The link between a robot's shoulder and elbow. Datum: the shoulder axis in the robot's middle plane; x to the elbow, y to the left, z backwards with the arm upright.
- Shoulder reducer: output face at y -139, Ø245, entering 5 mm; twelve M16 threads on Ø200.
- Elbow reducer: x 1,100, y -175, Ø176, entering 5 mm; twelve M12 on Ø140.
- The link lies to the right of both. Each reducer is greased through it, on its axis.
- Two fixed Ø44 buffers, y -67 to -129, lie 197 mm from the shoulder axis, at 205° and 280° from forward, counted upwards. They must stop the link just beyond 80° back and 135° forward of upright.
- A Ø30 harness in Ø42.5 conduit passes from shoulder to elbow, protected.
- Notches for a 6 mm gauge: z -157 at the shoulder, +120 at the elbow.
- Loads: 4,200 N m held, 11,000 peak, 460 in twist at rest. In an overrun the steel post inside a buffer folds at 110 kN; the link must stand that unharmed.
- 300 a year.

Bending and twist together call for a closed box, and the harness wants a hollow one. Ductile iron, sand-cast round one core, gives both with the hubs in one piece, and 300 a year suits a pattern. Between the hubs the walls are 10 mm; at the waist the box is 225 mm deep and 126 wide.

Each hub has a milled pad with a 5 mm pilot for its reducer. On the outer side a dished recess gives access to the screws, whose heads clamp 28 mm of iron at the shoulder and 22 at the elbow. It also holds the grease port, a seat for a cover and one for the conduit's clamp, and the harness enters the hollow from there.

A curved lug, 30 mm wide and 52° long on the 197 mm radius, meets the buffers about 2.6° beyond each end of travel. The peak gives 11,000 / 0.197 = 56 kN, about 10 MPa in shear over its 179 mm. An overrun sets the lug's load: at the 110 kN that fold a post it bears 110,000 / (30 x 179) = 20 MPa, still far below what ductile iron stands, so the post yields and not the link.

Six sunk holes in each hub hold the casting down while it is machined.

The model, in FreeCAD:

```python
"""Upper arm."""

import math
import FreeCAD as App
import Part
from FreeCAD import Vector

PITCH = {3: 0.5, 4: 0.7, 5: 0.8, 6: 1, 8: 1.25, 10: 1.5, 12: 1.75, 16: 2, 20: 2.5}  # ISO 261, coarse
CLEAR = {3: 3.4, 4: 4.5, 5: 5.5, 6: 6.6, 8: 9, 10: 11, 12: 13.5, 16: 17.5, 20: 22}  # ISO 273, medium
SINK = {4: 8, 5: 10, 6: 11, 8: 15, 10: 18, 12: 20, 16: 26, 20: 39}  # counterbores and spot faces
POINT, JIG_POINT = math.tan(math.radians(20)), math.tan(math.radians(31))  # the points of 140 and 118 degree drills, per mm of radius
STOCK = 3  # left on castings for machining
DRAFT = 1.2
CENTRE = [(0, 0)]


def near(y, x=0, z=0):
    """A face that looks to the robot's right."""
    return App.Placement(Vector(x, y, z), App.Rotation(Vector(1, 0, 0), 90))


def far(y, x=0, z=0):
    return App.Placement(Vector(x, y, z), App.Rotation(Vector(1, 0, 0), -90))


def polar(r, angle, x=0, y=0):
    return x + r * math.cos(math.radians(angle)), y + r * math.sin(math.radians(angle))


def ring(count, circle, start=None):
    """Points on a pitch circle; the first lies half a step from x."""
    return [polar(circle / 2, (180 / count if start is None else start) + 360 * k / count) for k in range(count)]


def turned(profile, plane, points=CENTRE):
    """Revolves an outline of (radius, height) about the plane's normal, at each of the points."""
    outline = Part.makePolygon([Vector(r, 0, z) for r, z in [*profile, profile[0]]])
    solid = Part.Face(outline).revolve(Vector(0, 0, 0), Vector(0, 0, 1), 360)
    return [solid.transformed((plane * App.Placement(Vector(u, v, 0), App.Rotation())).toMatrix()) for u, v in points]


def mouth(sink):
    """sink: diameter and height of a counterbore above the face."""
    return [(0, sink[1]), (sink[0] / 2, sink[1]), (sink[0] / 2, 0)] if sink else [(0, 0)]


def drilled(plane, points, d, depth, sink=(), point=POINT):
    return turned([*mouth(sink), (d / 2, 0), (d / 2, -depth), (0, -depth - point * d / 2)], plane, points)


def tapped(plane, points, size, depth, sink=(), fine=0):
    pitch = fine or PITCH[size]
    d, deep = round(size - pitch + 0.001, 1), depth + 3 * pitch
    steps = [(size / 2, 0), (size / 2, -depth), (d / 2, -depth), (d / 2, -deep), (0, -deep - POINT * d / 2)]
    return turned([*mouth(sink), *steps], plane, points)


def passing(plane, points, size, grip, sunk=0):
    """Clearance holes through grip; the screws' heads lie on the face, sunk below the surface."""
    return drilled(plane, points, CLEAR[size], grip + 1, (SINK[size], sunk) if sunk else ())


def seat(plane, d, rise, lead=0):
    """A round milled face or bore with its floor on plane. lead: chamfer of a fit."""
    r = d / 2
    rim = [(r, rise - lead), (r + lead, rise)] if lead else [(r, rise)]
    return turned([(0, 0), (r, 0), *rim, (0, rise)], plane)


def corner(y, x, z, r, start, end):
    """Start, middle and end of a corner's arc about (x, z), at height y."""
    spots = [polar(r, a, x, z) for a in (start, (start + end) / 2, end)]
    return [Vector(u, y, v) for u, v in spots]


GREASE = (16, 1.5)
NOTCH = (16, 6, 5)  # length, width, depth. At an axis' zero a 6 mm gauge drops into a notch on each of its two links


def grease_port(plane, sunk, depth=15):
    return tapped(plane, CENTRE, GREASE[0], depth, (24, sunk), GREASE[1])


def zero_notch(y, x, z):
    """Runs out over the edge of a face at height y."""
    length, width, depth = NOTCH
    r = width / 2 - 0.01
    u, v = width / 2 - r, length / 2 - r
    centres = [(x + u, z + v), (x - u, z + v), (x - u, z - v), (x + u, z - v)]
    corners = [corner(y - depth, cx, cz, r, 90 * k, 90 * k + 90) for k, (cx, cz) in enumerate(centres)]
    edges = []
    for a, b in zip(corners, corners[1:] + corners[:1]):
        edges += [Part.Arc(*a).toShape(), Part.LineSegment(a[2], b[0]).toShape()]
    return [Part.Face(Part.Wire(edges)).extrude(Vector(0, depth + 1, 0))]


ARM = 1100  # axis 2 to axis 3

# diameter of the carrier, and its bolts as (count, circle, size)
REDUCER_2 = (245, (12, 200, 16))
REDUCER_3 = (176, (12, 140, 12))
PILOT = 5  # a carrier stands so deep in the link that it drives
CARRIER_2 = -139
STOP_CIRCLE = 197
CLAMP_AXIS = 40
CLAMP_SCREWS = [(0, 37), (0, -37)]
CARRIER_3 = -175
ARM_PARTING, ARM_WALL, ARM_FULL = 205, 10, (4, 5)
HUB_2, HUB_3 = 162, 126
ARM_ROWS = [  # x, front edge, back edge, inner face, outer face
    (-HUB_2, -HUB_2, HUB_2, 150, 230),
    (50, -156, 165, 150, 246),
    (140, -117, 168, 150, 272),
    (240, -80, 175, 152, 290),
    (340, -58, 181, 158, 296),
    (540, -42, 183, 172, 298),
    (745, -58, 178, 178, 298),
    (850, -80, 170, 180, 296),
    (950, -104, 157, 180, 288),
    (1040, -122, 140, 180, 268),
    (ARM + HUB_3, -HUB_3, HUB_3, 180, 250),
]
ARM_ROOM = [(218, *ARM_ROWS[3][1:]), *ARM_ROWS[4:8], (918, -90, 162, 180, 291)]
DOG, DOG_SPAN, DOG_END = 30, 26, -94  # the curved lug whose ends meet the stops of axis 2: width, half angle, face


class Hub:
    """An end of the upper arm: its pad on the carrier, and the dished recess with bolts, cover and conduit clamp."""

    def __init__(self, x, reducer, carrier, pad, grip, floor, oval, well, cover, clamp, notch):
        self.x = x
        self.reducer = reducer
        self.carrier = carrier
        self.pad = pad
        self.grip = grip
        self.floor = floor
        self.oval = oval  # x, z, half length, half width, turn
        self.well = well  # the ring in which the bolts lie
        self.cover = cover
        self.clamp = clamp  # x, z, turn
        self.notch = notch  # the side of z on which its zero notch lies

    def hold_down(self):
        """Sunk holes between the bolts, by which both hubs are screwed to the machine's table at once"""
        points = ring(6, self.reducer[1][1], 0)
        plane = far(self.carrier, self.x)
        return [drilled(plane, points, CLEAR[6], self.grip + STOCK + 3), drilled(plane, points, 14, 8, point=JIG_POINT)]

    def seats(self):
        return [
            seat(far(self.carrier + PILOT, self.x), 2 * self.pad + 4, STOCK + 1),
            seat(far(self.carrier, self.x), self.reducer[0], PILOT, lead=1),
            zero_notch(self.carrier + PILOT, self.x, self.notch * (self.pad - 3)),
            seat(near(self.floor, self.x), self.cover + 4, STOCK + 1),
            seat(near(self.floor, *self.clamp[:2]), 96, STOCK + 1),
        ]

    def holes(self):
        count, circle, size = self.reducer[1]
        clamp_at = near(self.floor, *self.clamp[:2]) * App.Placement(Vector(0, 0, 0), App.Rotation(Vector(0, 0, 1), self.clamp[2]))
        return [
            passing(near(self.carrier - self.grip, self.x), ring(count, circle), size, self.grip, STOCK + 1),
            grease_port(near(self.floor + 5, self.x), 5),
            drilled(near(self.floor + 5, self.x), CENTRE, 13, self.carrier - self.floor),  # also lets a key reach the input gear's screw
            tapped(near(self.floor, self.x), COVER_SCREWS, 5, 11),
            tapped(clamp_at, CLAMP_SCREWS, 6, 12),
            *self.hold_down(),
        ]


COVER_SCREWS = ring(4, 56)
HUBS = (
    Hub(0, REDUCER_2, CARRIER_2, 160, 28, -192, (36, 4, 180, 140, 8), (42, 116), 244, (158, 28, 20), -1),
    Hub(ARM, REDUCER_3, CARRIER_3, 123, 22, -216, (1066, 3, 146, 108, 0), (40, 83), 176, (982, 18, 180), 1),
)


def spline_poles(points, first, last):
    """Poles of the cubic spline through points at the parameters 0, 1, 2 ..., with the given derivatives at its ends."""
    n = len(points) - 1
    rates = [first, *((points[i + 1] - points[i - 1]) * 0.5 for i in range(1, n)), last]
    for _ in range(40):
        for i in range(1, n):
            rates[i] = ((points[i + 1] - points[i - 1]) * 3 - rates[i - 1] - rates[i + 1]) * 0.25
    inner = [points[i] * 2 - points[i + 1] + (rates[i] * 2 + rates[i + 1]) * (1 / 3) for i in range(1, n)]
    return [points[0], points[0] + first * (1 / 3), *inner, points[n] - last * (1 / 3), points[n]]


def section(x, y0, y1, z0, z1, n, mid, slope):
    """The outline across X at x: y0 to y1 wide at height mid, z0 to z1 high; the width lies along Z and the height along -Y. n: how full it is above and below. Both halves lean in from mid by slope, the draft."""
    y, half, edges = (y0 + y1) / 2, (y1 - y0) / 2, []
    for high, power in zip((z1 - mid, z0 - mid), n):
        lean = min(slope * abs(high), 0.6 * half)
        turns = [k * math.pi / 400 for k in range(401)]
        rise = [abs(math.sin(t)) ** (2 / power) if 0 < k < 400 else 0 for k, t in enumerate(turns)]
        fine = [Vector(x, -mid - high * r, y + (half - lean * r) * math.copysign(abs(math.cos(t)) ** (2 / power), math.cos(t))) for t, r in zip(turns, rise)]
        run = [0]
        for a, b in zip(fine, fine[1:]):
            run.append(run[-1] + (b - a).Length)
        points, i = [fine[0]], 0
        for k in range(1, 12):
            s = run[-1] * k / 12
            while run[i + 1] <= s:
                i += 1
            points.append(fine[i] + (fine[i + 1] - fine[i]) * ((s - run[i]) / (run[i + 1] - run[i])))
        points.append(fine[-1])
        first, last = [Vector(0, -way * high, -lean).normalize() * (run[-1] / 12) for way in (1, -1)]
        poles = spline_poles(points, first, last)
        if edges:  # the second half runs back to the start
            poles.reverse()
        curve = Part.BSplineCurve()
        curve.buildFromPolesMultsKnots(poles, [4] + [1] * 11 + [4], [float(k) for k in range(13)], False, 3)
        edges.append(curve.toShape())
    return Part.Wire(edges)


def rounded(row, depth, how):
    """Rows that close an end over depth: a "barrel" about Z, or "flat" with an edge of that radius."""
    x, y0, y1, z0, z1, mid = row
    y, out = (y0 + y1) / 2, []
    for f in (0.12, 0.2, 0.3, 0.4, 0.5, 0.6, 0.7, 0.8, 0.87, 0.93, 0.97, 0.99, 1):
        fy, fz, edge = (f, 1 - (1 - f) ** 4 * 1.3, 0) if how == "barrel" else (1, 1, abs(depth) * (1 - f))
        out.append((x + depth * (1 - math.sqrt(1 - f * f)), y + (y0 - y) * fy + edge, y + (y1 - y) * fy - edge, mid + (z0 - mid) * fz + edge, mid + (z1 - mid) * fz - edge, mid))
    return out


def even(rows):
    """Rows at even steps, on curves that pass through the given ones and never overshoot them."""
    steps = [math.hypot(b[0] - a[0], max(abs(v - u) for u, v in zip(a[1:5], b[1:5]))) for a, b in zip(rows, rows[1:])]
    rates = [[(v - u) / h for u, v in zip(a, b)] for a, b, h in zip(rows, rows[1:], steps)]
    slopes = [rates[0], *([2 * p * q / (p + q) if p * q > 0 else 0 for p, q in zip(a, b)] for a, b in zip(rates, rates[1:])), rates[-1]]
    out, count = [], min(max(round(sum(steps) / 15), 20), 56)
    for i in range(count):
        s, k = i * sum(steps) / (count - 1), 0
        while k < len(steps) - 1 and s > steps[k]:
            s, k = s - steps[k], k + 1
        t, h = s / steps[k], steps[k]
        out.append([(1 + 2 * t) * (1 - t) ** 2 * a + t * (1 - t) ** 2 * h * p + t * t * (3 - 2 * t) * b + t * t * (t - 1) * h * q for a, b, p, q in zip(rows[k], rows[k + 1], slopes[k], slopes[k + 1])])
    return out


def body(rows, full, mid, wall=0, start=None, end=None):
    """A smooth solid along X through rows (x, y0, y1, z0, z1), parted at z = mid. With wall: the room inside it. start and end: (depth, kind) closes that end."""
    rows = [(*r, mid) for r in rows]
    if wall:
        slope = lambda k, i: (rows[min(k + 1, len(rows) - 1)][i] - rows[max(k - 1, 0)][i]) / (rows[min(k + 1, len(rows) - 1)][0] - rows[max(k - 1, 0)][0])
        rows = [(r[0], *(r[i] + wall * math.hypot(1, slope(k, i)) * (1 if i % 2 else -1) for i in range(1, 5)), mid) for k, r in enumerate(rows)]
    for way, how in ((1, start), (-1, end)):
        first, *rest = rows[::way]
        if how:
            rows = (rounded((first[0] + way * wall, *first[1:]), way * (how[0] - wall), how[1]) + rest)[::way]
    rows = even(rows)
    pairs = [(rows[max(k - 1, 0)], rows[min(k + 1, len(rows) - 1)]) for k in range(len(rows))]
    steep = [min(math.hypot(1, max(abs(b[1] - a[1]), abs(b[2] - a[2])) / (b[0] - a[0])), 4) for a, b in pairs]
    sections = [section(*r[:5], full, mid, math.tan(math.radians(1.5)) * s) for r, s in zip(rows, steep)]
    return Part.makeLoft(sections, True, False, False, 8)


def dog_outline(y, grow):
    """The lug's outline at height y, grown all round by its draft."""
    r = 8
    outer, inner = STOP_CIRCLE + DOG / 2 - r, STOP_CIRCLE - DOG / 2 + r
    u = DOG_SPAN - math.degrees(math.asin(r / outer))
    v = DOG_SPAN - math.degrees(math.asin(r / inner))
    a = corner(y, *polar(outer, u), r + grow, u, 90 + DOG_SPAN)
    b = corner(y, *polar(inner, v), r + grow, 90 + DOG_SPAN, 180 + v)
    c = corner(y, *polar(inner, -v), r + grow, 180 - v, 270 - DOG_SPAN)
    d = corner(y, *polar(outer, -u), r + grow, 270 - DOG_SPAN, 360 - u)
    curves = [
        Part.Arc(*a),
        Part.LineSegment(a[2], b[0]),
        Part.Arc(*b),
        Part.Arc(b[2], Vector(inner - r - grow, y, 0), c[0]),
        Part.Arc(*c),
        Part.LineSegment(c[2], d[0]),
        Part.Arc(*d),
        Part.Arc(d[2], Vector(outer + r + grow, y, 0), a[0]),
    ]
    return Part.Wire([curve.toShape() for curve in curves])


def upper_arm_skin():
    skin = body(ARM_ROWS, ARM_FULL, ARM_PARTING, start=(HUB_2, "barrel"), end=(HUB_3, "barrel"))
    for hub in HUBS:
        face = hub.carrier + PILOT + STOCK
        low = 4 - ARM_PARTING
        skin = skin.fuse(Part.makeCone(hub.pad - 1, hub.pad - 3, face - low, Vector(hub.x, low, 0), Vector(0, 1, 0)))
    height = ARM_PARTING + DOG_END - 20
    grow = height * math.tan(math.radians(DRAFT))
    dog = Part.makeLoft([dog_outline(DOG_END, 0), dog_outline(DOG_END - height, grow)], True, True)
    return skin.fuse(dog)


def upper_arm_room():
    room = body(ARM_ROOM, ARM_FULL, ARM_PARTING, ARM_WALL, (22, "flat"), (22, "flat"))
    for hub in HUBS:
        x, z, a, b, turn = hub.oval
        floor = hub.floor - STOCK
        ovals = []
        for y, inset in ((floor, 4), (floor - 6, 0), (-325, 3)):  # the dished recess
            oval = Part.Ellipse(Vector(0, 0, 0), a - inset, b - inset).toShape()
            oval.Placement = near(y, x, z) * App.Placement(Vector(0, 0, 0), App.Rotation(Vector(0, 0, 1), turn))
            ovals.append(Part.Wire([oval]))
        room = room.fuse(Part.makeLoft(ovals, True, True))
        seat_y = hub.carrier - hub.grip - STOCK
        well = turned([(hub.well[0], floor - 1), (hub.well[1], floor - 1), (hub.well[1] - 1, seat_y), (hub.well[0] + 2, seat_y)], far(0, hub.x))
        room = room.fuse(well[0])
        x, z, turn = hub.clamp
        along = Vector(math.cos(math.radians(turn)), 0, math.sin(math.radians(turn)))
        way = Part.makeCylinder(54 / 2, 115 - 20, Vector(x, hub.floor - CLAMP_AXIS, z) + along * 20, along)  # the harness's way into the hollow
        room = room.fuse(way)
    return room


arm = upper_arm_skin().cut(upper_arm_room())

# milled faces and seats first, then the holes
for hub in HUBS:
    for tools in hub.seats():
        arm = arm.cut(tools)
for hub in HUBS:
    for tools in hub.holes():
        arm = arm.cut(tools)

result = arm.removeSplitter()
Part.show(result)
```
